A robot arm's turntable needs a hollow pivot that joins it to the bearings in its foot. Height zero is the top face of the upper bearing.

- Two 6804 bearings, bore 20, at 0 to −7 and −12 to −19, with a 5 mm spacer between them. Their inner rings must be drawn together, without touching the outer rings, by a slotted M20 × 1 nut, 3.5 thick, below the lower one.
- The turntable has a round pocket, 37.4 across, with its floor at +6.8 and its rim at +11.8. Below the floor its hole is 22.2 across, with a 0.4 chamfer at its upper edge. Six M3 screws come up through the floor on a 31 mm circle.
- Fifteen wires of 1.2 mm pass down the middle and twist by ±160°; they mustn't chafe.
- Overturning moment 2 N m.
- Quantity: 200 a year, for indoor use.

The bearings need a true journal and a square shoulder, which a print can't give, so this is turned from 6061-T6. Journal, shoulder and thread are cut in one chucking to keep them in line.

The journal is 19.99 for a sliding fit. A 22 mm neck above it bears on the upper inner ring only, and an undercut lets the ring seat flat. The nut then clamps through metal alone.

A 14 mm bore leaves the wires loose enough to twist, and both its mouths are chamfered by 1.2. At the 19 mm undercut the bending stress is 2 N m / 475 mm³ = 4 MPa, so the bore costs no needed strength. The flange is 37 across and 5 thick, flush with the turntable, with six tapped M3 holes.

CAD program (CadQuery, mm):

```python
"""Spindle. Its ring nut clamps the inner rings of both 6804s against the neck, through metal only. The brief's height zero, the upper bearing's top face, is at z = 28.2"""

import math
import cadquery as cq


def polar(radius, angle):
    return (radius * math.cos(math.radians(angle)), radius * math.sin(math.radians(angle)))


BASE_BEARING = (20, 32, 7)  # 6804: bore, outside, width
BASE_W = BASE_BEARING[2]
RING_NUT = (20, 27, 3.5)
BASE_SPACER = (20.2, 24, 5)
FOOT_TOP = 28.2
LOWER_BEARING_Z = FOOT_TOP - 2 * BASE_W - BASE_SPACER[2]
RISER_TOP = 40
SPINDLE_D, SPINDLE_BORE, SPINDLE_MOUTH = BASE_BEARING[0] - 0.01, 14, 1.2
SPINDLE_END, SPINDLE_NECK, SPINDLE_CHAMFER = LOWER_BEARING_Z - RING_NUT[2] - 1, 22, 0.6
THREAD_RELIEF_D, THREAD_RELIEF_W, THREAD_RELIEF_Z = 18.4, 1.5, LOWER_BEARING_Z - 0.3
UNDERCUT_D, SPINDLE_FILLET = 19, 0.4  # at the upper bearing's shoulder; under the flange
SPINDLE_FLANGE_D = 37
SPINDLE_FLANGE_T = 5
SPINDLE_FLANGE_Z = RISER_TOP - SPINDLE_FLANGE_T
SPINDLE_SCREWS = [polar(15.5, 60 * k) for k in range(6)]

relief_top, undercut = THREAD_RELIEF_Z + THREAD_RELIEF_W, FOOT_TOP - THREAD_RELIEF_W
steps = [
    (RING_NUT[0], SPINDLE_END, THREAD_RELIEF_Z),
    (THREAD_RELIEF_D, THREAD_RELIEF_Z, relief_top),
    (SPINDLE_D, relief_top, undercut),
    (UNDERCUT_D, undercut, FOOT_TOP),
    (SPINDLE_NECK, FOOT_TOP, SPINDLE_FLANGE_Z),
    (SPINDLE_FLANGE_D, SPINDLE_FLANGE_Z, RISER_TOP),
]
section = [
    (SPINDLE_BORE / 2, SPINDLE_END),
    *[(d / 2, z) for d, low, high in steps for z in (low, high)],
    (SPINDLE_BORE / 2, RISER_TOP),
]

spindle = cq.Workplane("XZ").polyline(section).close().revolve(360, (0, 0, 0), (0, 1, 0))
spindle = spindle.edges(cq.selectors.RadiusNthSelector(0)).chamfer(SPINDLE_MOUTH)
for end in ("<Z", ">Z"):
    spindle = spindle.faces(end).edges(cq.selectors.RadiusNthSelector(-1)).chamfer(SPINDLE_CHAMFER)
spindle = (
    spindle.edges("%CIRCLE")
    .filter(lambda e: abs(e.radius() - SPINDLE_NECK / 2) < 0.01 and abs(e.Center().z - SPINDLE_FLANGE_Z) < 0.01)
    .fillet(SPINDLE_FILLET)
)

result = (
    spindle.copyWorkplane(cq.Workplane("XY", origin=(0, 0, RISER_TOP)))
    .pushPoints(SPINDLE_SCREWS)  # tapped M3
    .hole(3)
)
```
